This part hangs a laser welding head on a robot. Datum: the centre of the robot's flange face, which looks down. "Out" is toward the head.

- Flange ISO 9409-1-63-4-M6: four M6 threads on a 63 mm circle, at 45°, and a 6 mm dowel 31.5 mm out. A separate centring disc with a 20 mm shank fills the flange's recess and must be held on the axis.
- Head: 5 kg, centre of mass about 180 mm out. Its upright mounting face is 122 mm out, with four M6 threads 47 and 69 mm down, ±20 mm across, and two 6 mm pins on the centreline: a diamond pin 38 mm down, which takes up the scatter of the holes' distance, and a round one 78 mm down.
- The focus is 302 mm down. The head's weight may move it by 0.1 mm at most.
- A work lamp with an M10 × 1 stud goes 80 mm out and 30 mm aside.
- Welding spatter. 200 a year.

Stiffness decides this part, not strength. The head's 49 N acts 140 mm beyond the flange's edge. On a steel leg 90 mm wide and 12 mm thick it tilts the end by 0.15 mrad, which moves the focus 0.04 mm; the upright leg adds about 0.01. Plate of 6 mm would bend eight times as far and miss the limit. Aluminium of the same size would bend three times as far.

So it is an angle of 12 mm S235, laser-cut and bent once. The inside radius is 21 mm, easy on plate this thick, and the upright leg is flat again 33 mm down, just above the first pin.

A bend in thick plate doesn't land within pin tolerance. All holes are therefore drilled, reamed and tapped after bending: dowel and shank holes in one leg, two pin holes in the other. The lamp's thread goes straight into the 12 mm plate. Paint keeps rust off.

The part in OpenSCAD (millimetres):

```openscad
// Head bracket.

$fn = 96;

eps = 0.1;
M6_CLEARANCE = 6.6;

function polar(r, degrees) = [r * cos(degrees), r * sin(degrees)];
function ring(pcd, count, start = 0) = [for (k = [0 : count - 1]) polar(pcd / 2, start + 360 * k / count)];

TOOL_RING = ring(63, 4, 45);
BEAM_Z = -58;
HEAD_BACK = -122;
ANGLE_T = 12;  // steel: the head's weight moves the focus 0.05, and a pull of 20 N by the conduit that brings the laser's fibre to the head's top 0.04
BEND_R = 21;  // inside radius
WIDTH = 90;
FLANGE_END = 45;
HEAD_END = -105;

// The section of the bent sheet, in (y, z).
module folded() {
    outer = BEND_R + ANGLE_T;
    centre = [HEAD_BACK + outer, -outer];
    polygon(concat(
        [[FLANGE_END, 0]],
        [for (a = [90 : 2.5 : 180]) centre + polar(outer, a)],
        [[HEAD_BACK, HEAD_END], [HEAD_BACK + ANGLE_T, HEAD_END]],
        [for (a = [180 : -2.5 : 90]) centre + polar(BEND_R, a)],
        [[FLANGE_END, -ANGLE_T]]
    ));
}

// Through holes in the flange, at points (x, y).
module flange_holes(d, points) {
    for (p = points)
        translate([p[0], p[1], -ANGLE_T - eps])
            cylinder(d = d, h = ANGLE_T + 2 * eps);
}

// Through holes in the head's plate, at points (x, z).
module head_holes(d, points) {
    for (p = points)
        translate([p[0], HEAD_BACK - eps, p[1]])
            rotate([-90, 0, 0])
                cylinder(d = d, h = ANGLE_T + 2 * eps);
}

difference() {
    rotate([90, 0, 90])
        linear_extrude(height = WIDTH, center = true)
            folded();

    // Flange screws
    flange_holes(M6_CLEARANCE, TOOL_RING);
    // Head screws
    head_holes(M6_CLEARANCE, [for (x = [-20, 20], z = [-11, 11]) [x, BEAM_Z + z]]);
    // Lamp tap, M10 x 1
    flange_holes(10, [[30, -80]]);
    // Dowel
    flange_holes(6, [[0, -31.5]]);
    // Centre bore
    flange_holes(20, [[0, 0]]);
    // Head pins
    head_holes(6, [for (z = [-20, 20]) [0, BEAM_Z + z]]);
}
```
